Each finger of a gripper is driven and kept upright by one flat lever. Coordinates (y outward, z toward the fingertips) start at its fixed pivot, with the hand shut.

- Three hardened 3 mm pins, all held in the neighbours, so this part turns on them: the pivot at (0, 0), the fingertip's pin at (−18, 41), the drive rods' pin at (−7.4, −11.9).
- It runs in slots 3.6 mm wide at pivot and fingertip, and between two rods 3.4 mm apart.
- It swings 65° outward to open.
- Peak load in a grip: the rods turn it with 2.8 N m about the pivot, and the fingertip pulls about 415 N along it.
- Damp, with crumbs; greased at assembly only.
- 180 a year.

This is a bell crank, and its highest bending is at the pivot. A 3 mm thick eye, 7 mm across with a 3 mm hole, has a section modulus of 22.5 mm³, so 2.8 N m makes about 125 MPa. Nylon would fail there. Phosphor bronze carries it, and it runs directly on hardened pins without bushes, even when the grease is poor.

The 3 mm thickness leaves 0.2 mm to each rod and 0.3 mm to each side of the slots.

Two tapering arms join eyes of 3.5 mm radius at the pivot, 2.5 mm at the fingertip and 3 mm at the rods. The fingertip's eye is the smallest, since it moves inside the finger. Its two 1 mm walls take the 415 N pull at about 70 MPa. A 4 mm radius eases the inner corner, where the arms meet.

The outline is laser-cut. A laser's edge is too rough to run on a pin, so all three holes are drilled and reamed to 3.03 mm in one jig, which also fixes their spacing.

The part in OpenSCAD (millimetres):

```openscad
// Finger link, drawn flat from its fixed pivot: X is the brief's y (outward), Y is its z (toward the fingertips), and the thickness runs up Z from 0.

$fn = 96;

PIVOT = 3;
PIVOT_PLAY = 0.03;
ROOT = [41, 95];
KNUCKLE = [23, 136];
LINK_OFFSET = [-6.5, 1];  // link and finger are a parallelogram, so the tips stay parallel all the way
LINK_ROOT = ROOT + LINK_OFFSET;
LINK_TIP = KNUCKLE + LINK_OFFSET;
LINK_THICK = 3;
LINK_EYES = [3.5, 2.5, 3];
TAIL = 14;  // the lever on each link
TAIL_ANGLE = 58;
TAIL_PIN = LINK_ROOT - TAIL * [cos(TAIL_ANGLE), sin(TAIL_ANGLE)];
LINK_PINS = [for (pin = [LINK_ROOT, LINK_TIP, TAIL_PIN]) pin - LINK_ROOT];
INNER_FILLET = 4;
eps = 0.5;

module link_holes() {
    for (spot = LINK_PINS)
        translate([spot[0], spot[1], -eps])
            cylinder(d = PIVOT + PIVOT_PLAY, h = LINK_THICK + 2 * eps);
}

// A bell crank: its tail takes the drive, so that no nylon is bent by it.
module link_outline() {
    offset(r = -INNER_FILLET) offset(delta = INNER_FILLET)
        for (i = [1, 2])
            hull() {
                translate(LINK_PINS[0]) circle(LINK_EYES[0]);
                translate(LINK_PINS[i]) circle(LINK_EYES[i]);
            }
}

difference() {
    linear_extrude(LINK_THICK) link_outline();
    link_holes();
}
```
